- Covers the feed valve in the floor of a disinfectant tank. It keeps loose objects off the valve, backs up the valve's spring and limits its lift.
- Datum: valve axis, tank floor z = 0.
- Valve seat: 14 mm across, 0.6 mm high.
- Valve head: washer 15 mm across. Closed, its spring face is at z = 3.95, and a 4.2 mm stub rises to z = 13.65. It may lift 2.3 mm.
- Spring: 5.5 mm outside, to be 12 mm long with the valve closed, pressing with 0.3 N.
- Blind screw holes for 2.9 mm tapping screws at x = ±23.5.
- A rib on the tank floor stands 22.9 mm from the axis in y.
- The tank should empty almost fully. Finer grit is caught at the filler.
- Always under disinfectant. 1,000 a year.

The roof does two jobs at one height. With its inside at z = 15.95, the spring is 12 mm long when the valve is shut, and the stub meets the roof after 2.3 mm of lift. No separate stop is needed.

The body is a cone, 38 mm across at the foot and 19 mm at the top, which clears the rib by almost 4 mm and draws easily from its mould. I mould it in PP, like other parts that live in disinfectant.

Eight slits, about 1.7 mm wide at the floor and wider above, run up the cone. They start at the floor itself, so the liquid drains to the height of the valve's seat. They lie between the two ears, which stay whole. The ears are 2.2 mm thick with 3.4 mm holes for the tapping screws.

The model, in FreeCAD:

```python
"""Strainer. Guards the valve, seats its spring and ends its lift. Its slits run down to the floor, so that the tank empties. Grit is held back by the sieve in the filler."""

import math
import FreeCAD as App
import Part
from FreeCAD import Vector

WALL = 3
TANK_Z = 3.5
TANK_FLOOR = TANK_Z + WALL
SEAT_Z = TANK_FLOOR + 0.6
WASHER_Z, WASHER_T, POPPET_HEAD = SEAT_Z - 0.15, 1, 2.5  # the washer's free rim flexes onto the seat's lip
POPPET_Z = WASHER_Z + WASHER_T
VALVE_SPRING_Z = POPPET_Z + POPPET_HEAD
VALVE_SPRING_L = 12
STRAINER_EAR, EAR_T = 23.5, 2.2
STRAINER_SCREWS = [(-STRAINER_EAR, 0), (STRAINER_EAR, 0)]
UP = Vector(0, 0, 1)


def outline(centres, r, z):
    """Closed outline of equal arcs about two or four centres, counterclockwise, joined by tangent lines."""
    sweep = 360 / len(centres)
    arcs = []
    for i, (x, y) in enumerate(centres):
        start = 90 - sweep + i * sweep
        angles = [math.radians(start + part * sweep) for part in (0, 0.5, 1)]
        arcs.append([Vector(x + r * math.cos(a), y + r * math.sin(a), z) for a in angles])
    edges = []
    for i, points in enumerate(arcs):
        edges.append(Part.Arc(*points).toShape())
        edges.append(Part.makeLine(points[2], arcs[(i + 1) % len(arcs)][0]))
    return Part.Wire(edges)


def raise_up(centres, r, z, amount, taper):
    """Raises an outline from z; a positive taper narrows on the way."""
    far = r - amount * math.tan(math.radians(taper))
    return Part.makeLoft([outline(centres, r, z), outline(centres, far, z + amount)], True, True)


def holes(z, spots, d, depth, taper):
    """Round cutters of diameter d, down from z; a positive taper narrows them on their way."""
    far = d / 2 - depth * math.tan(math.radians(taper))
    return [Part.makeCone(d / 2, far, depth, Vector(x, y, z), -UP) for x, y in spots]


def turned(profile):
    """Revolves (radius, z) corners about the upright through the origin."""
    points = [Vector(r, 0, z) for r, z in profile]
    section = Part.Face(Part.makePolygon(points + points[:1]))
    return section.revolve(Vector(0, 0, 0), UP, 360)


def strainer_slits():
    length, width, r = 11, 1.6, 0.5
    x, y = length / 2 - r, width / 2 - r
    slit = raise_up([(x, y), (-x, y), (-x, -y), (x, -y)], r, -1, 22, -3)
    slit.translate(Vector(16.5, 0, 0))
    return [slit.rotated(Vector(0, 0, 0), UP, 22.5 + 45 * i) for i in range(8)]


top = VALVE_SPRING_Z + VALVE_SPRING_L - TANK_FLOOR
strainer = turned([(0, 0), (19.1, 0), (19, 3), (9.5, top + 1.8), (0, top + 1.8)])
ears = raise_up([(STRAINER_EAR, 0), (-STRAINER_EAR, 0)], 4.5, 0, EAR_T, 2)
strainer = strainer.fuse(ears).removeSplitter()
strainer = strainer.cut(turned([(0, 0), (17.2, 0), (17.1, 2.4), (8.4, top), (0, top)]))
strainer = strainer.cut(holes(EAR_T, STRAINER_SCREWS, 3.4, EAR_T, 3))
strainer = strainer.cut(strainer_slits()).removeSplitter()

result = strainer
Part.show(result)
```
